The welding torch turns about a vertical hollow shaft, and this gear drives it. Heights are from the top face of the shaft's upper bearing.

The shaft is 50 mm in diameter, with a 14 × 9 key that stands 3.5 mm proud from 0.5 to 25.5 mm. Your gear sits on the bearing's inner ring and passes a lock nut's force down to it. It mustn't touch the outer ring, which begins at 71 mm diameter, nor the seal between the rings, which lies 0.5 mm below their faces, nor the housing, whose 73 mm bore rises to 4 mm. The shaft's thread ends at 44 mm, and the nut is 14 mm high.

The pinion has 28 teeth of module 1.5 and runs from 14 to 31 mm, 84 mm from the shaft's axis. The ratio must be 3:1. Torque is 20 N m, 40 at peak, at 10 rpm, back and forth. It's enclosed. Twelve a year.

The pinion and the ratio fix 84 teeth and a 126 mm pitch circle; the rest is width, hub and steel. At peak the tooth force is 40 N m / 0.063 m = 635 N. With 15 mm of face the bending stress is 635 / (15 × 1.5 × 0.43) = 66 MPa, which is little for C45. The flanks are the closer limit: their pressure is 190 × 2.5 × √(635 / (15 × 42) × 4/3) = 550 MPa at peak and 390 at 20 N m. Unhardened C45 bears some 500 lastingly and more in short peaks, so it needs no hardening. The pinion overlaps the teeth by 1 mm at each side.

A hub 68 mm in diameter and 15 long carries the teeth above the housing. It presses on the inner ring only, passes 0.5 mm above the seal, clears the outer ring by 1.5 mm and the housing's bore by 2.5 mm.

Total height is 30 mm, which leaves exactly the nut's 14 mm of thread above. The keyway is broached through, 14 wide and 3.8 deep. The blank is turned and the teeth are hobbed, thinned a little for backlash.

CAD program (CadQuery, mm):

```python
"""Swivel gear; z = 0 is the lower face of its teeth, 15 mm above the bearing's top face."""

import math
import cadquery as cq


def polar(radius, degrees):
    return (radius * math.cos(math.radians(degrees)), radius * math.sin(math.radians(degrees)))


BALL_D = 50
C_BEARINGS = (-145, -60)
C_MODULE = 1.5
C_GEAR_TEETH = 84
C_GEAR_Z = -45
C_GEAR_W = 15
C_HUB_D = 68
C_KEY = (14, 9, 25, 5.5)


def gear_outline(z, module, teeth, backlash=0.1):
    """Involute teeth of 20 degrees, the first on +x."""
    pitch = module * teeth / 2
    base, tip, root = pitch * math.cos(math.radians(20)), pitch + module, pitch - 1.25 * module
    involute = lambda r: math.tan(a := math.acos(min(base / r, 1))) - a
    half = lambda r: math.degrees((math.pi * module - 2 * backlash) / (4 * pitch) + involute(pitch) - involute(r))
    start = root + 0.3 * module
    heel = half(start) + math.degrees(0.22 * module / root)
    outline = cq.Workplane("XY", origin=(0, 0, z)).moveTo(*polar(root, -heel))
    for k in range(teeth):
        middle = 360 * k / teeth
        if k > 0:
            outline = outline.lineTo(*polar(root, middle - heel))
        outline = (
            outline
            .lineTo(*polar(start, middle - half(start)))
            .threePointArc(polar(pitch, middle - half(pitch)), polar(tip, middle - half(tip)))
            .lineTo(*polar(tip, middle + half(tip)))
            .threePointArc(polar(pitch, middle + half(pitch)), polar(start, middle + half(start)))
            .lineTo(*polar(root, middle + heel))
        )
    return outline.close()


KEYWAY = (C_KEY[0], 3.8)  # DIN 6885: width, depth in the hub


def keyed_bore(d, zs, size=0.5):
    """The bore with a chamfer at each mouth, and its keyway on +x."""
    r = d / 2
    bore = (
        cq.Workplane("XZ")
        .polyline([
            (0, zs[0]),
            (r + size, zs[0]),
            (r, zs[0] + size),
            (r, zs[1] - size),
            (r + size, zs[1]),
            (0, zs[1]),
        ])
        .close()
        .revolve(360, (0, 0), (0, 1))
    )
    keyway = cq.Workplane("XY", origin=(0, 0, zs[0])).box(
        r + KEYWAY[1], KEYWAY[0], zs[1] - zs[0], centered=(False, True, False)
    )
    return bore.union(keyway)


low = C_BEARINGS[1] - C_GEAR_Z
hub = cq.Workplane("XY", origin=(0, 0, low)).circle(C_HUB_D / 2).extrude(-low)
gear = (
    gear_outline(0, C_MODULE, C_GEAR_TEETH)
    .extrude(C_GEAR_W)
    .union(hub)
    .cut(keyed_bore(BALL_D, (low, C_GEAR_W)))
)

result = gear
```
